In a hand-held pipette this part joins the thumb button to the screw spindle and sets where the stroke ends. Heights count from the end of the spindle's stud, at rest and set to 1000 µL.

- Stud: 5 mm diameter, 10 mm long, two flats 4.2 mm apart on its upper 8 mm, end tapped M2.5, 6.5 mm deep.
- First stop: a seat with a 9.4 mm hole, at -16.5 mm, to be met after 15 mm of travel. Travel goes on to 18 mm. The bores above it are 11.8 mm at their narrowest.
- Adjustment nut: at 100 µL its top face is 10 mm below the stud's end, beneath another 9.4 mm hole. Turning must stop 0.5 mm further on.
- Button: socket 18.7 mm across with five flats 8.57 mm from the axis, for a knob 5.5 mm tall. Its skirt hangs 1.5 mm lower.
- Handle rim: at +10 mm.

Loads are 40 N down and an estimated 80 N mm. We build 100,000 a year.

Two faces of this stem do the measuring work, so their heights come first. The shoulder is 1.5 mm below the stud's end and meets the seat after 15 mm. An 8.6 mm nose goes on 8 mm further, through both holes, and ends 0.5 mm short of the nut at 100 µL.

Injection-moulded POM suits it: stiff, and it slides without grease. On the ring of shoulder outside the 9.4 mm hole, 40 N is 40/30 = 1.3 MPa.

The shank tapers from 11.8 mm under the knob to 11.2 mm at the shoulder. The mould parts under the knob, so no seam runs along the shank. The bore tapers alike and leaves an even 2 mm wall.

A socket with two flats takes the torque. An M2.5 x 8 screw, put in through the bore, clamps the 2.5 mm floor and has 5.5 mm left for the thread. The knob's underside is 31 mm above the stud's end: after 18 mm of travel the button's skirt still clears the rim by 1.5 mm.

CAD program (CadQuery, mm):

```python
"""Plunger stem. Z = 0 is the nose's lower end, 9.5 mm below the stud's end from which the brief counts."""

from math import cos, pi, radians, sin, tan
import cadquery as cq

DRAFT = 0.5  # degrees a side
SLOPE = tan(radians(DRAFT))
PLAY = 0.2
CLOSE_PLAY = 0.1
END_PLAY = 0.3
OVERRUN = 0.5
FLUTES = 5
STEM_D, STEM_L, NOSE_D, NOSE_L = 11.8, 40.5, 8.6, 8
KNOB_D = 18.6
KNOB_H = 5.5
KNOB_FLAT = 8.5
STEM_FLOOR = 2.5
STUD_FLATS = 4.2
FLATS_L = 8
STUD_D = 5
STUD_L = 10
FIXING_D = 2.5


def pin(d, wide, narrow):
    """A drafted peg or cored hole, d across at height wide."""
    return (
        cq.Workplane("XZ")
        .polyline([(0, wide), (d / 2, wide), (d / 2 - SLOPE * abs(narrow - wide), narrow), (0, narrow)])
        .close()
        .revolve(360, (0, 0, 0), (0, 1, 0))
    )


top, socket = STEM_L + KNOB_H, STUD_L - OVERRUN
key_floor = socket - FLATS_L + 0.5

# Round with five flats, which key the cap to the stem
corner_r = KNOB_FLAT / cos(pi / FLUTES)
corner_angles = [(2 * i + 1) * pi / FLUTES for i in range(FLUTES)]
knob = (
    cq.Workplane("XY", origin=(0, 0, STEM_L))
    .polyline([(corner_r * cos(a), corner_r * sin(a)) for a in corner_angles])
    .close()
    .extrude(KNOB_H, taper=DRAFT)
    .intersect(pin(KNOB_D, STEM_L, top))
)

key = (
    cq.Workplane("XY", origin=(0, 0, key_floor))
    .rect(NOSE_D, STUD_FLATS + PLAY)
    .extrude(socket - key_floor, taper=DRAFT)
    .intersect(pin(STUD_D + 2 * CLOSE_PLAY, key_floor, socket))
)

# flat for the gate
gate = cq.Workplane("XY").box(KNOB_D, 2 * KNOB_D, 3 * top).translate((0.4 - KNOB_D, 0, 0))

stem = (
    pin(STEM_D, STEM_L, NOSE_L)
    .union(pin(NOSE_D, NOSE_L, 0))  # meets the nut a third of a turn under 100 uL
    .union(knob)
    .cut(gate)
)
stem = (
    stem.edges("%CIRCLE")
    .filter(lambda edge: abs(edge.radius() - STEM_D / 2) < 0.01)
    .fillet(1)
)
stem = (
    stem.cut(pin(KNOB_D - 4.6, top, STEM_L + 2))
    .cut(pin(STEM_D - 4, top, socket + STEM_FLOOR))
    # Socket that slips over the spindle's flats
    .cut(key)
    .cut(pin(STUD_D + END_PLAY, 0, key_floor))
    .cut(cq.Workplane("XY").circle(FIXING_D / 2 + PLAY).extrude(top))
)

result = stem
```
